- One sheet of a servo motor's stator core, which is 63 mm long and carries twelve coils, one on each tooth. All sizes are about the shaft axis.
- Rotor: eight poles, 78.6 mm across, up to 4,100 rpm.
- Housing: aluminium, bored 130 mm, heated and dropped over the core. It must still hold 42 N m at 100 °C.
- Coils: 114 turns of 0.71 mm wire, laid by a needle 2 mm wide that enters from the bore.
- End insulators: a peg 6 × 2.5 mm on each tooth's centre line, 60.5 mm from the axis.
- The winder and the shrinking fixture need one mark to clock the core.
- Need: 378,000 a year, if the core has 126 sheets.

The field turns over at 4,100 / 60 × 4 = 273 Hz, so the core is built of 0.5 mm sheets of M400-50A. At 378,000 a year they are stamped in a progressive die from strip with bonding varnish.

The bore is 80 mm, which leaves 0.7 mm to the rotor. Twelve parallel teeth, 11 mm wide, end in 17.6 mm shoes. Between the shoes 3.2 mm stays open, enough for the 2 mm needle. Behind each slot the ring is 5.6 mm thick, about half a tooth, because the flux of a tooth divides there.

The outside is 130.2 mm. Aluminium outgrows steel by about 0.0015 mm/K at this size, so 80 K takes 0.12 mm of the 0.2 mm grip and leaves 0.08 mm nominally.

Each tooth has a slot of 6.2 × 2.7 mm for its peg. A single 4 mm notch in the rim clocks the core.

The part in CadQuery (millimetres):

```python
"""Stator lamination."""

import math
import cadquery as cq

STATOR_D = 130
STATOR_BORE = 80
SHRINK = 0.2
SHEET = 0.5
NOTCH_ANGLE, NOTCH_W, NOTCH_FLOOR = -30, 4, 63.5  # clocks the stack on the winder and on the shrinking fixture
TEETH, TOOTH_W, SHOE_W, SHOE_BACK, SLOT_FLOOR, SLOT_R = 12, 11, 17.6, 42, 57.5, 0.5
HALF_SLOT = math.radians(180 / TEETH)
PEG_Y = 60.5
PEG_W = 6
PEG_T = 2.5
PEG_PLAY = 0.2


def slot_wall(inset, start):
    """Corners round one slot, down one tooth's flank, along the floor and up the next; the first tooth stands on the y axis."""
    floor = SLOT_FLOOR - inset
    half = [(TOOTH_W / 2 + inset, start), (TOOTH_W / 2 + inset, floor)]
    return [*half, (floor * math.tan(HALF_SLOT), floor), *(on_next_tooth(p) for p in reversed(half))]


def on_next_tooth(point):
    x, y = point
    c, s = math.cos(2 * HALF_SLOT), math.sin(2 * HALF_SLOT)
    return (-x * c + y * s, x * s + y * c)


def slot_shape():
    shoe = [(SHOE_W / 2, STATOR_BORE / 2 - 3), (SHOE_W / 2, SHOE_BACK)]
    return (
        cq.Workplane("XY")
        .polyline([*shoe, *slot_wall(0, SHOE_BACK), *(on_next_tooth(p) for p in reversed(shoe))])
        .close()
        .extrude(SHEET)
        .edges("|Z")
        .filter(lambda e: math.hypot(e.Center().x, e.Center().y) > STATOR_BORE / 2)
        .fillet(SLOT_R)
    )


def notch_shape():
    return (
        cq.Workplane("XY")
        .box(3, NOTCH_W, SHEET, centered=(False, True, False))
        .edges("|Z")
        .fillet(0.4)
        .translate((NOTCH_FLOOR, 0, 0))
        .rotate((0, 0, 0), (0, 0, 1), NOTCH_ANGLE)
    )


lamination = (
    cq.Workplane("XY")
    .circle((STATOR_D + SHRINK) / 2)
    .circle(STATOR_BORE / 2)
    .extrude(SHEET)
)

slot = slot_shape()
for i in range(TEETH):
    lamination = lamination.cut(slot.rotate((0, 0, 0), (0, 0, 1), i * 360 / TEETH))

pegs = (
    cq.Workplane("XY")
    .polarArray(PEG_Y, 0, 360, TEETH)
    .slot2D(PEG_W + PEG_PLAY, PEG_T + PEG_PLAY, 90)
    .extrude(SHEET)
)

result = lamination.cut(pegs).cut(notch_shape())
```
